This is the right wing panel of a 6.5 kg twin-motor airplane. Mass is tight. x runs out from the airplane's centreline, y forward, z up from the chord plane.

The root section runs from y = -10 to -329, 11.5% thick with 3.5% camber; the tip may reach x = 1,100. A root rib is glued on at x = 141, back to y = -273. Carbon sleeves come in at y = -100, z = 11 (18 mm, to x = 700) and y = -205, z = 8 (12 mm, to x = 450). A motor mount 52 mm across sits at x = 252, y = 32, with a 26 x 58 x 10 mm controller behind it, open to the air. The aileron hinges at y = -225, z = 10, from x = 545 to 890; its 28 x 13 x 27 mm servo has its axis 60 mm ahead, at x = 675. Lift reaches 111 N at 4 g. Hot sun; 2,000 a year.

A nacelle and a tapered airfoil in one piece suit moulded bead foam, and the volume pays for the mould. Our grade weighs 150 kg/m³, though, and a solid panel would come to about 0.8 kg. So I open it from below: 18 bays leave a 4.5 mm upper skin and 5 mm ribs, and a separate cover is glued against a face at z = 2.

Everything else opens downward too. The sleeves drop into round-topped channels, and servo, wires and controller have pockets of their own. Only the hinge slots and a vent open upward.

Closed bays would swell in the sun. Four grooves, 3 mm deep, cross the ribs, and the vent, 14 mm wide and narrowing to 7, leads out behind the nacelle.

The chord tapers from 319 mm to 258 near the tip, which ends at x = 967. Beyond x = 700 there is no carbon, and the foam carries the tip's lift alone.

The part in CadQuery (millimetres):

```python
"""Right wing."""

import math
import cadquery as cq

TRAILING = 3  # thickness of every trailing edge
WING_THICK = 0.115
WING_CAMBER = 0.035
WING = [(100, -10, -329, 1), (300, -12, -324, 1), (545, -14, -305, 1), (890, -17, -277, 1), (930, -18, -276, 0.97),
        (948, -22, -276, 0.8), (957, -31, -272, 0.62), (964, -48, -205, 0.48), (967, -64, -150, 0.4)]
NACELLE_X, NACELLE_FRONT = 252, 32
NACELLE = [(38, 24, -24, 24, 0, 2, 2), (NACELLE_FRONT, 26, -26, 26, 0, 2, 2), (12, 32, -31, 30, 0, 2.1, 2.2), (-15, 35, -33, 31, 0, 2.1, 2.3),
           (-50, 30, -29, 28, 0, 2, 2.3), (-90, 19, -18, 22, 0, 2, 2), (-125, 6, -3, 10, 0, 2, 2)]
ROOT_X, BAND_X, BAND_END = 116, 141, -273  # the wing's joint, and the outer and rear edge of the root rib
VENT_Y, VENT_D = -140, 14
GLUE = 0.1  # bond line
PLAY = 0.2  # between pieces that are taken apart
FOAM_DRAFT = 2
FAR = 60  # beyond the skin of any wing or tail surface
AILERON_X, AILERON_Y, AILERON_Z = (545, 890), -225, 10
AILERON_HINGES, AILERON_HORN = (650, 787), 675
HINGE_GAP, END_GAP = 0.6, 2  # from the axis to the foam on either side, and at the ends of a surface
HINGE_LEG = 15
HINGE_W = 3.5
HINGE_T = 2
KNUCKLE_R = 2
KNUCKLE_W = 5
HORN_R = 20
ARM_R, LINK = 18, 60  # the servo's arm, and the distance from the servo's axis to the hinge
ARM_ROOM = 4.2
SERVO_17 = dict(length=28, width=13, height=27, ears=39)
SERVO_TOP = -7
SERVO_EAR_Z = -14
MAIN_Y = -100
MAIN_Z = 11
MAIN_SLEEVE = 18
MAIN_END = 700
REAR_Y = -205
REAR_Z = 8
REAR_SLEEVE = 12
REAR_END = 450
COVER_Z = 2
COVER = [(BAND_X - 10, -25), (211, -25), (211, -42), (294, -42), (294, -25), (932, -26), (946, -55), (946, -207), (686, -207), (686, -143), (600, -143),
         (600, -207), (534, -207), (534, -269), (BAND_X - 10, -269)]
BAYS = [((146, 206), (-87, -30), 1), ((211, 295), (-87, -46), 1), ((300, 701), (-87, -30), 4), ((706, 927), (-97, -31), 2),  # rows of bays: x, y, count
        ((146, 451), (-195, -113), 3), ((456, 595), (-202, -113), 1), ((600, 701), (-138, -113), 1), ((706, 941), (-202, -102), 2),
        ((146, 451), (-264, -215), 2), ((456, 529), (-264, -207), 1)]
BAY_SKIN, BAY_RIB, VENT_FLOOR, VENT_BOSS = 4.5, 5, 23, (22, 18)
BREATHERS = [((290, 830), (-60, -56)), ((590, 835), (-127, -123)), ((290, 460), (-242, -238)), ((488, 492), (-212, -197))]  # x, y: grooves across the ribs, so that no bay is airtight
BREATHER_DEPTH = 3  # they stay free of glue
AILERON_SOCKET_X, AILERON_SOCKET_Z = 620, 7
WIRE_WAY_Y, WIRE_WAY_ROOF, CROSSING_X = (-70, -48), 14, 172
ESC_BAY_W = 36
ESC_BAY_END = -68
ESC_ROOF = 12
SERVO_SOCKET = (10, 5, 14)


def tan(degrees):
    return math.tan(math.radians(degrees))


def about(middle, size):
    return middle - size / 2, middle + size / 2


def block(x, y, z):
    return cq.Workplane("XY", origin=(min(x), min(y), min(z))).box(*(max(r) - min(r) for r in (x, y, z)), centered=False)


def drafted(u, v, narrow, wide, r=0, angle=FOAM_DRAFT):
    """A pocket or rib that measures u by v at the height narrow, and opens toward the height wide."""
    ends = []
    for at, g in ((narrow, 0), (wide, abs(wide - narrow) * tan(angle))):
        u0, u1, v0, v1 = min(u) - g, max(u) + g, min(v) - g, max(v) + g
        end = cq.Wire.makePolygon([cq.Vector(*p, at) for p in ((u0, v0), (u1, v0), (u1, v1), (u0, v1))], close=True)
        ends.append(end.fillet2D(r + g, end.Vertices()) if r else end)
    return cq.Workplane(obj=cq.Solid.makeLoft(ends, True))


def bore(d, x, y, start, end):
    return cq.Workplane("XY", origin=(x, y, start)).circle(d / 2).extrude(end - start)


def channel(y, z, d, span):
    """A round-topped groove along x, open below, for a tube of diameter d."""
    r = d / 2 + GLUE / 2
    mouth = r + FAR * tan(FOAM_DRAFT)
    return (
        cq.Workplane("YZ", origin=(span[0], 0, 0))
        .moveTo(y - r, z)
        .threePointArc((y, z + r), (y + r, z))
        .lineTo(y + mouth, z - FAR)
        .lineTo(y - mouth, z - FAR)
        .close()
        .extrude(span[1] - span[0])
    )


def between(rows, at):
    """The row at that place, on curves that pass through the given rows and never overshoot them."""
    rates = [[(v - u) / (b[0] - a[0]) for u, v in zip(a, b)] for a, b in zip(rows, rows[1:])]
    slopes = [rates[0], *([2 * p * q / (p + q) if p * q > 0 else 0 for p, q in zip(a, b)] for a, b in zip(rates, rates[1:])), rates[-1]]
    k = next((k for k in range(len(rates)) if (at - rows[k][0]) * (at - rows[k + 1][0]) <= 0), len(rates) - 1)
    h = rows[k + 1][0] - rows[k][0]
    t = (at - rows[k][0]) / h
    return tuple((1 + 2 * t) * (1 - t) ** 2 * a + t * (1 - t) ** 2 * h * p + t * t * (3 - 2 * t) * b + t * t * (t - 1) * h * q
                 for a, b, p, q in zip(rows[k], rows[k + 1], slopes[k], slopes[k + 1]))


def resampled(rows, count, crowd=None):
    """Rows for a loft, evenly spaced or crowded toward the "tip", where the shape turns fastest."""
    start, end = rows[0][0], rows[-1][0]
    share = {"tip": lambda t: 1 - (1 - t) ** 2.5, None: lambda t: t}[crowd]
    return [between(rows, start + (end - start) * share(k / (count - 1))) for k in range(count)]


def oval(y, half, bottom, top, widest, full_above, full_below):
    """A section across the nacelle."""
    edges = []
    for rise, n in ((top - widest, full_above), (bottom - widest, full_below)):
        turns = [k * math.pi / 12 for k in range(13)]
        radii = [(abs(math.cos(t)) ** n + abs(math.sin(t)) ** n) ** (-1 / n) for t in turns]
        points = [cq.Vector(NACELLE_X + half * r * math.cos(t), y, widest + rise * r * math.sin(t)) for t, r in zip(turns, radii)]
        tangents = [cq.Vector(0, 0, way * rise * math.pi / 12) for way in (1, -1)]
        edges.append(cq.Edge.makeSpline(points, tangents=tangents, parameters=list(range(13)), scale=False))
    return cq.Wire.assembleEdges(edges)


def foil_point(row, root):
    """y and height of a NACA four-digit section with a blunt trailing edge. root is the square root of the share of the chord, negative on the lower skin."""
    _, lead, trail, share = row
    s = root * root
    half = 5 * WING_THICK * (0.2969 * abs(root) - 0.126 * s - 0.3516 * s ** 2 + 0.2843 * s ** 3 - 0.1036 * s ** 4)
    line = WING_CAMBER * (1 - ((s - 0.4) / (0.4 if s < 0.4 else 0.6)) ** 2)
    side = math.copysign(1, root)
    return lead + s * (trail - lead), share * (lead - trail) * (line + side * half) + side * s * TRAILING / 2


def foil(row):
    """The airfoil of one row."""
    points = [cq.Vector(row[0], *foil_point(row, -k / 12)) for k in range(-12, 13)]
    return cq.Wire.assembleEdges([cq.Edge.makeSpline(points, parameters=list(range(25))), cq.Edge.makeLine(points[-1], points[0])])


def skin_height(y, x):
    """The upper skin of the wing."""
    row = between(WING, x)
    return foil_point(row, math.sqrt((row[1] - y) / (row[1] - row[2])))[1]


def aileron_frame(x):
    return x, AILERON_Y, AILERON_Z


def hinge_slots(frame):
    """Seats for a hinge's leg and knuckle, ahead of the axis, open above."""
    leg = drafted(about(0, HINGE_W + GLUE), (-1, HINGE_LEG + 0.5), -HINGE_T / 2, FAR / 3)
    knuckle = drafted(about(0, KNUCKLE_W + 1), about(0, 2 * KNUCKLE_R + 2), -(KNUCKLE_R + 0.5), FAR / 3)
    return [leg.translate(frame), knuckle.translate(frame)]


def servo_pocket(frame, length, width, height, ears):
    """Room for a servo on its side, its ears and the swing of its arm."""
    middle, roof = LINK + (width - length) / 2, ARM_R - HORN_R + width / 2
    case = about(middle, length + 2 * PLAY)
    ear, arm = about(middle, ears + 1), about(LINK, ARM_R + 2)
    x0, x1, x2, x3, x4 = SERVO_TOP - height - PLAY, SERVO_EAR_Z - 0.5, SERVO_EAR_Z + 2.5, SERVO_TOP + PLAY, ARM_ROOM
    points = [(x0, case[0]), (x1, case[0]), (x1, ear[0]), (x2, ear[0]), (x2, case[0]), (x3, case[0]), (x3, arm[0]), (x4, arm[0]),
              (x4, arm[1]), (x3, arm[1]), (x3, case[1]), (x2, case[1]), (x2, ear[1]), (x1, ear[1]), (x1, case[1]), (x0, case[1])]
    return cq.Workplane("XY", origin=frame).workplane(offset=roof).polyline(points).close().extrude(-FAR - roof)


def wing_blank():
    """The right panel with its nacelle, cut back for the root rib, the motor mount and the aileron."""
    high = (-FAR, FAR)
    skin = cq.Solid.makeLoft([foil(row) for row in resampled(WING, 22, "tip")])
    nacelle = cq.Solid.makeLoft([oval(*row) for row in resampled(NACELLE, 12)])
    root = [(0, 0), (BAND_X, 0), (BAND_X, BAND_END - GLUE), (ROOT_X + PLAY, BAND_END - GLUE), (ROOT_X + PLAY, -400), (0, -400)]
    return (
        cq.Workplane(obj=skin)
        .union(cq.Workplane(obj=nacelle))
        .cut(block((0, 400), (NACELLE_FRONT, 100), high))
        .cut(cq.Workplane("XY").polyline(root).close().extrude(FAR, both=True))
        .cut(block((AILERON_X[0] - END_GAP, AILERON_X[1] + END_GAP), (AILERON_Y + HINGE_GAP, -400), high))
    )


def bay(x, y):
    """A hollow under the upper skin, open toward the cover's glued face."""
    mouth, ends = COVER_Z - 3, []
    for at, inward in zip(x, (1, -1)):
        points = []
        for k in range(5):
            v = y[0] + (y[1] - y[0]) * k / 4
            z = skin_height(v, at) - BAY_SKIN
            lean = abs(z - mouth) * tan(FOAM_DRAFT)
            points.append(cq.Vector(at + inward * lean, v + lean * (1 - k / 2), z))
        sides = cq.Wire.makePolygon([points[-1], cq.Vector(at, y[1], mouth), cq.Vector(at, y[0], mouth), points[0]])
        ends.append(cq.Wire.assembleEdges([cq.Edge.makeSpline(points), *sides.Edges()]))
    return cq.Workplane(obj=cq.Solid.makeLoft(ends, True))


def bays():
    found = []
    for (x0, x1), y, count in BAYS:
        pitch = (x1 - x0 + BAY_RIB) / count
        found += [bay((x0 + k * pitch, x0 + (k + 1) * pitch - BAY_RIB), y) for k in range(count)]
    return found


def wing_top_pockets():
    vent = [bore(d, NACELLE_X, VENT_Y, floor, FAR) for d, floor in ((VENT_D, VENT_FLOOR), (VENT_D / 2, VENT_BOSS[1] - 2))]
    return [*vent, *[slot for x in AILERON_HINGES for slot in hinge_slots(aileron_frame(x))]]


def wing_under_pockets():
    servo, lead_y = aileron_frame(AILERON_HORN), AILERON_Y + LINK
    vent_boss = bore(VENT_BOSS[0], NACELLE_X, VENT_Y, VENT_BOSS[1], FAR)
    cover = (
        cq.Workplane("XY", origin=(0, 0, COVER_Z))
        .polyline(COVER)
        .close()
        .offset2D(GLUE, "intersection")
        .extrude(-FAR - COVER_Z)
        .edges("|Z")
        .fillet(6)
    )
    return [
        cover,
        channel(MAIN_Y, MAIN_Z, MAIN_SLEEVE, (BAND_X - 5, MAIN_END + GLUE)),
        channel(REAR_Y, REAR_Z, REAR_SLEEVE, (BAND_X - 5, REAR_END + GLUE)),
        *[hollow.cut(vent_boss) for hollow in bays()],
        *[drafted(x, y, COVER_Z + BREATHER_DEPTH, 0) for x, y in BREATHERS],
        drafted((BAND_X - 5, NACELLE_X + ESC_BAY_W / 2 - 2), WIRE_WAY_Y, WIRE_WAY_ROOF, 0, r=4),
        drafted((CROSSING_X, AILERON_HORN - 20), about(lead_y, 6), COVER_Z + 7, -FAR / 3),  # the servo's lead
        drafted((AILERON_SOCKET_X - SERVO_SOCKET[2] - GLUE, AILERON_HORN - 20), about(lead_y, SERVO_SOCKET[0] + GLUE), AILERON_SOCKET_Z + SERVO_SOCKET[1] / 2, -FAR / 3),  # and its plug
        drafted(about(NACELLE_X, ESC_BAY_W), (ESC_BAY_END, NACELLE_FRONT + 10), ESC_ROOF, -FAR, r=3, angle=0.5),
        servo_pocket(servo, **SERVO_17),
    ]


def make_right_wing():
    wing = wing_blank()
    for pocket in wing_top_pockets() + wing_under_pockets():
        wing = wing.cut(pocket)
    return wing


result = make_right_wing()
```
